Design the body of a small air-driven nipper, 2,000 a year, at most 50 mm wide. All distances run back from the jaws' pivot. The jaw head is 12 mm thick with a 25 mm hub, turns on a 4.95 mm cross screw with an 8.5 mm head, and spreads its tails to 26 mm where they pass 16 mm back. A return spring, 35.5 mm outside, pushes forward on a seat at 24.5 mm. A 37.85 mm piston rests at 92 mm and travels 32 mm forward, which brings the mouth of the 29 mm cone that closes the tails to 20.7 mm; a cap with an M40 x 1 thread and an O-ring on a 40.9 mm pilot closes the rear at 103.5 mm. A mounting plate lies 22.5 mm from the axis, with M4 screws 36 mm apart at 41.5 and 82.5 mm, reaching 6.2 mm in. Air is at 6 bar. The pivot takes 680 N forwards, and blows estimated at 3.3 kN. The jaws must lift out forwards.

A round bore in a square body leaves metal in the corners, and that is where the mounting threads go. I start from sawn 6061-T6 square bar, bore and thread it from the rear, mill the outside and anodise it.

At 45 mm square, the 38 mm bore leaves 3.5 mm of wall, which 6 bar stresses to about 0.6 × 19/3.5 = 3 MPa. The 41 mm seal bore at the rear leaves only 2 mm, and there it is 0.6 × 20.5/2 = 6 MPa, still little for 6061-T6. All four sides carry the M4 pattern. Neighbouring sides are staggered by 5 mm, as their threads would otherwise meet in the corners.

The nose is a fork 12.2 mm wide between ears of 6.9 mm. One ear is sunk 2 mm for the screw's head. Half of a 3.3 kN blow on that ear shears two planes of about 4.9 × 5.5 mm: 31 MPa.

A 28.5 mm window lets the spread tails through, and its countersunk ends gather them when the head is put in. A 36.2 mm cup, 3 mm deep, centres the spring.

The part in build123d (millimetres):

```python
"""Housing. Z = 0 is the shoulder, 14.5 mm behind the jaws' pivot, and Z runs forwards to the jaws; X runs along the pivot."""

from math import radians, sqrt, tan
from build123d import *

M4 = 4
M4_CORE = 3.3
CAP_THREAD = 40
DRILL_POINT = 140
LEAD_IN = 0.5
SIDE = 45
BLOCK = 89  # shoulder to rear face
REAR_CORNER = 2.3  # turned off the four rear corners
NOSE = 22.5
NOSE_TAPER = 25
EARS = 26  # over both ears
SCOOP = (SIDE - EARS) / 2  # radius from ear to shoulder
FORK, FORK_FLOOR = 12.2, -1
WINDOW, WINDOW_R = 28.5, 5.5  # the tails' way through the front wall; it steers them into the cone
WINDOW_LEAD, WINDOW_LEAD_R = 1.5, 5  # countersunk ends that gather the tails
PIVOT_Z = 14.5
PIVOT_D = 5  # reamed
SPOT_D, SPOT_DEPTH = 9.5, 2  # seat of the pivot screw's head
MOUNT_ACROSS, MOUNT_ALONG = 36, 41  # M4 pattern, on all four faces
MOUNT_Z, MOUNT_STAGGER = -22, 5  # first row on the fork's faces; the other two faces' rows lie further back
MOUNT_THREAD, MOUNT_DRILL = 7.5, 9
FRONT_ROW_Z = -6  # one M4 behind the fork, through into the vented spring room, and two plain holes
FRONT_ROW_THREAD = 9
PIN_D, PIN_ACROSS, PIN_DEPTH = 6, 34, 10  # holes for locating pins
BORE = 38
FRONT_BORE, FRONT_WALL_Z, SPRING_SEAT_Z = 31, -3, -10
SPRING_CUP_L = 3  # this step centres the return spring's front end
SEAL_BORE, SEAL_BORE_DEPTH = 41, 4.7
THREAD_DEPTH = 11.5
RELIEF_D, RELIEF_W = 40.4, 2
SEAL_LEAD, SEAL_LEAD_L = 20, 1  # angle and length of the lead-ins that the seals pass
RETURN_D = 35.5
COIL_PLAY = 0.7  # of the return spring in its cup, which holds its front end clear of bore and cone
SPRING_CUP_D = RETURN_D + COIL_PLAY
NOSE_TOP = SIDE - 2 * NOSE * tan(radians(NOSE_TAPER))
MOUNT_ROWS = [MOUNT_Z - k * MOUNT_ALONG for k in (0, 1)]
PLATE_ROWS = [z - MOUNT_STAGGER for z in MOUNT_ROWS]
DOWN = (Align.CENTER, Align.CENTER, Align.MAX)


def spun(outline):
    """A half section of (radius, z) corners, to revolve about Z."""
    with BuildSketch(Plane.XZ) as section:
        Polygon(*outline, align=None)
    return section.sketch


def blind_hole(d, depth, core=None, drilled=None, mouth=LEAD_IN):
    """A chamfered hole down from Z = 0 that ends in the drill's point; a tapped one goes on at its core size."""
    steps = [(d / 2, -depth)] + ([(core / 2, -depth), (core / 2, -drilled)] if core else [])
    r, z = steps[-1]
    with BuildPart() as hole:
        revolve(spun([(0, 0), (d / 2 + mouth, 0), (d / 2, -mouth), *steps, (0, z - r / tan(radians(DRILL_POINT / 2)))]), Axis.Z)
    return hole.part


def bore_outline():
    """The housing's inside, from the rear face to the front wall."""
    lead, rear = SEAL_LEAD_L * tan(radians(SEAL_LEAD)), -BLOCK
    relief, cup = rear + THREAD_DEPTH + RELIEF_W, SPRING_SEAT_Z - SPRING_CUP_L
    return [(SEAL_BORE / 2 + lead, rear), (SEAL_BORE / 2, rear + SEAL_LEAD_L), (SEAL_BORE / 2, rear + SEAL_BORE_DEPTH),
            (CAP_THREAD / 2, rear + SEAL_BORE_DEPTH + LEAD_IN), (CAP_THREAD / 2, rear + THREAD_DEPTH),
            (RELIEF_D / 2, rear + THREAD_DEPTH), (RELIEF_D / 2, relief), (BORE / 2 + lead, relief), (BORE / 2, relief + SEAL_LEAD_L),
            (BORE / 2, cup - (BORE - SPRING_CUP_D)), (SPRING_CUP_D / 2, cup), (SPRING_CUP_D / 2, SPRING_SEAT_Z),
            (FRONT_BORE / 2 + 0.3, SPRING_SEAT_Z), (FRONT_BORE / 2, SPRING_SEAT_Z + 0.3), (FRONT_BORE / 2, FRONT_WALL_Z)]


h, corner = SIDE / 2, SIDE / sqrt(2)
mount = blind_hole(M4, MOUNT_THREAD, M4_CORE, MOUNT_DRILL)
through, pin = blind_hole(M4, FRONT_ROW_THREAD), blind_hole(PIN_D, PIN_DEPTH, mouth=0.3)
with BuildPart() as housing:
    with BuildSketch(Plane.XZ):  # the block, and the nose that is scooped out of it
        with BuildLine():
            Polyline((-h, 0), (-h, -BLOCK), (h, -BLOCK), (h, 0))
            RadiusArc((h, 0), (EARS / 2, SCOOP), SCOOP)
            Polyline((EARS / 2, SCOOP), (EARS / 2, NOSE), (-EARS / 2, NOSE), (-EARS / 2, SCOOP))
            RadiusArc((-EARS / 2, SCOOP), (-h, 0), SCOOP)
        make_face()
    extrude(amount=h, both=True)
    with BuildSketch(Plane.YZ):  # the nose's taper
        Polygon((-h, -BLOCK), (h, -BLOCK), (h, 0), (NOSE_TOP / 2, NOSE), (-NOSE_TOP / 2, NOSE), (-h, 0), align=None)
    extrude(amount=SIDE, both=True, mode=Mode.INTERSECT)
    with BuildSketch(Plane.XZ):  # the fork, with its lead-in
        f = FORK / 2
        Polygon((-f, FORK_FLOOR), (f, FORK_FLOOR), (f, NOSE - 0.3), (f + 0.3, NOSE), (-f - 0.3, NOSE), (-f, NOSE - 0.3), align=None)
    extrude(amount=SIDE, both=True, mode=Mode.SUBTRACT)
    with BuildSketch(Plane.XY.offset(FORK_FLOOR)):
        RectangleRounded(FORK, WINDOW, WINDOW_R)
    extrude(amount=FRONT_WALL_Z - FORK_FLOOR, mode=Mode.SUBTRACT)
    with Locations((0, 0, FORK_FLOOR)), GridLocations(1, WINDOW + 2 * (WINDOW_LEAD - WINDOW_LEAD_R), 1, 2):
        Cone(0, WINDOW_LEAD_R, WINDOW_LEAD_R, align=DOWN, mode=Mode.SUBTRACT)
    revolve(spun([(0, -BLOCK), *bore_outline(), (0, FRONT_WALL_Z)]), Axis.Z, mode=Mode.SUBTRACT)
    revolve(spun([(corner - REAR_CORNER, -BLOCK), (corner + 1, -BLOCK), (corner + 1, REAR_CORNER + 1 - BLOCK)]), Axis.Z, mode=Mode.SUBTRACT)
    for way in (-1, 1):
        fork_face = Plane((0, way * h, 0), x_dir=(-way, 0, 0), z_dir=(0, way, 0))
        plate_face = Plane((way * h, 0, 0), x_dir=(0, way, 0), z_dir=(way, 0, 0))
        for face, rows in ((fork_face, MOUNT_ROWS), (plate_face, PLATE_ROWS)):
            with Locations(face), Locations(*[(k * MOUNT_ACROSS / 2, z) for k in (-1, 1) for z in rows]):
                add(mount, mode=Mode.SUBTRACT)
        with Locations(fork_face), Locations((0, FRONT_ROW_Z)):
            add(through, mode=Mode.SUBTRACT)
            with GridLocations(PIN_ACROSS, 1, 2, 1):
                add(pin, mode=Mode.SUBTRACT)
    with Locations(Plane((-EARS / 2, 0, PIVOT_Z), z_dir=(-1, 0, 0))):
        CounterBoreHole(PIVOT_D / 2, SPOT_D / 2, SPOT_DEPTH, EARS)
    with Locations(Plane((SPOT_DEPTH - EARS / 2, 0, PIVOT_Z), z_dir=(-1, 0, 0)), Plane((EARS / 2, 0, PIVOT_Z), z_dir=(1, 0, 0))):
        Cone(PIVOT_D / 2, PIVOT_D / 2 + 0.3, 0.3, align=DOWN, mode=Mode.SUBTRACT)

result = housing.part
```
